On each end wall of a servicing spacecraft's deck a shelf carries two docking tools, and this mount holds the shelf's upright back plate 96 mm out from the wall. The wall offers four M6 threads on a 64 mm circle, on the vertical and horizontal centrelines, inside a round opening of 132 mm in its thermal blanket; the shelf is 10 mm plate with four clearance holes for M6, 92 mm apart across and 50 mm apart in height about the same centre. A cheek is welded to each side edge of the plate and reaches back beside the mount; the two stand 130 mm apart. The wall is a honeycomb panel, and each of its threads is in a potted insert that tears out at 2.7 kN. Shelf and tools weigh about 7 kg, with their centre 100 mm beyond the mount's outer face, and launch shakes them at 20 g; two mounts are needed a year.

Both screw patterns share one centre, and the blanket's opening is round, so a turned cup of 6061 fits: 128 mm across and 96 mm long, with a 10 mm floor on the wall and its open end to the shelf. That leaves 1 mm to each of the shelf's cheeks.

Its bore is 84 mm. The wall screws' heads reach out to 74 mm, so they and their key go in through the open end before the shelf closes it. The shelf's four screws lie 52.4 mm from the centre, in the thick rim, with more than 5 mm of metal on either side of each thread. They are tapped 14 mm deep.

Without a vent, wall and shelf would shut nearly half a litre of air in the cup, which in vacuum would push on the shelf with 560 N and seep out slowly. So a 4 mm hole is drilled through its lower side, 47 mm from the wall.

At 20 g, 7 kg at 196 mm from the wall makes about 270 N m. In a straight tube that would be only 2 MPa, so the screws set the size of its two ends, not strength. The weak spot is the wall's inserts. The wide foot gives the wall screws a long lever against tipping: from its edge they stand at 96, 64, 64 and 32 mm, whose squares add up to 18,432 mm², so the farthest is pulled with 270,000 x 96 / 18,432, or 1.4 kN. That is about half of what its insert holds.

A straight tube would weigh about 2 kg, which is more than its load needs, and a lighter one takes no more milling, only turning: a waist 96 mm across, from 14 to 74 mm out from the wall, saves 0.9 kg and leaves 7.5 MPa in the tube, and at most three times that at the vent's edge. It ends 5 mm short of the holes for the shelf's screws. The mount weighs 1.1 kg. One shallow groove runs round its rim.

The model, in CadQuery:

```python
"""Pod mount. Stands the pod's shelf off the blanket: screwed to the wall through its floor, and tapped for the shelf.
z runs out from the wall's face, and x up the wall."""

import math
import cadquery as cq

LEAD = 0.5  # lead-in chamfer
M6_PITCH, M6_CLEAR = 1, 6.6
POD_MOUNT = (128, 96)
POD_MOUNT_PCD = 64
POD_SCREWS = (50, 92)
POD_WAIST, POD_GROOVE = (96, 14, 74), (122, 76, 82)  # diameter, and where it begins and ends
VENT_D, VENT_Z = 4, 47  # it lets the air out that wall and shelf shut in


def run_out(pitch):
    """How much deeper than its thread a blind hole is drilled."""
    return math.ceil(3 * pitch)


d, long = POD_MOUNT
recesses = [
    (x / 2, z)
    for root, z0, z1 in (POD_WAIST, POD_GROOVE)
    for x, z in ((d, z0), (root, z0), (root, z1), (d, z1))
]
half_section = [
    (20 / 2, LEAD),
    (20 / 2 + LEAD, 0),
    (d / 2 - 1, 0),
    (d / 2, 1),
    *recesses,
    (d / 2, long - 1),
    (d / 2 - 1, long),
    (84 / 2 + LEAD, long),
    (84 / 2, long - LEAD),
    (84 / 2, 10),
    (20 / 2, 10),
]

mount = cq.Workplane("XZ").polyline(half_section).close().revolve(360, (0, 0), (0, 1))
mount = (
    mount.copyWorkplane(cq.Workplane("XY"))
    .polarArray(POD_MOUNT_PCD / 2, 0, 360, 4)
    .circle(M6_CLEAR / 2)
    .cutBlind(10)
)
mount = (
    mount.copyWorkplane(cq.Workplane("XY", origin=(0, 0, long)))
    .rarray(*POD_SCREWS, 2, 2)
    .circle(6 / 2)
    .cutBlind(-(14 + run_out(M6_PITCH)))
)
# the vent, through the lower side only
mount = (
    mount.copyWorkplane(cq.Workplane("YZ", origin=(0, 0, VENT_Z)))
    .circle(VENT_D / 2)
    .cutBlind(-d / 2)
)

result = mount
```
